- Takes up the free height in a telescoping forearm, so that the tube's walls and not the clamp screws carry the hand's moment.
- Tube: aluminium, 56 wide and 26 high inside.
- Slide: a flat bar 8 mm thick and 55.4 wide on the tube's floor. The shoe is fixed on top of it. Datum: the slide's inner end. A slot 30 wide with round ends runs along the slide's middle, from 45 to 141 mm from the datum.
- Two M6 clamp screws come up through the slide 10 and 34 mm from the datum, and may stand 0.4 mm proud.
- The slide is set by hand over 90 mm. Right out, 53 mm of it remain in the tube.
- Load: 300 N when a patient leans on the hand, up to 220 mm from the middle of the shoe.
- Ten a year, used indoors.

The shoe has to stay wholly inside the tube when the slide is right out, so it is 50 mm long, 3 mm less than what remains. The hand's moment is 300 N × 0.22 m = 66 N·m; over 50 mm that is about 1,300 N at each end, or 5 MPa on the 5 mm bar there. At the outer end the slide's slot leaves the bar only 188 mm² to sit on, which makes it 7 MPa, still a light load for PA12.

Height is 17.6 mm. With the 8 mm slide that leaves 0.4 mm in the tube, enough to move by hand without much rock. The width of 55.2 mm leaves 0.8 mm. Corners of 5 mm radius ease it in.

A 40 × 36 mm window saves powder and leaves room for the tips of the clamp screws. I print it in PA12, which slides on the tube without scoring it and needs no tool for ten a year. It is glued to the slide.

The part in CadQuery (millimetres):

```python
"""Slide shoe. Fills the tube above the slide, so that the tube's walls carry the hand's moment, and not the clamp screws."""

import cadquery as cq

TUBE_WIDE = 60
TUBE_HIGH = 30
TUBE_WALL = 2
TUBE_INSIDE = (TUBE_WIDE - 2 * TUBE_WALL, TUBE_HIGH - 2 * TUBE_WALL)
SHOE = 50
SLIDE = 8

height = TUBE_INSIDE[1] - SLIDE - 0.4

window = (
    cq.Workplane("XY", origin=(SHOE / 2, 0, 0))
    .rect(SHOE - 10, TUBE_INSIDE[0] - 20)
    .extrude(height)
    .edges("|Z")
    .fillet(3)
)

shoe = (
    cq.Workplane("XY", origin=(SHOE / 2, 0, 0))
    .rect(SHOE, TUBE_INSIDE[0] - 0.8)
    .extrude(height)
    .edges("|Z")
    .fillet(5)
    .cut(window)
)

result = shoe
```
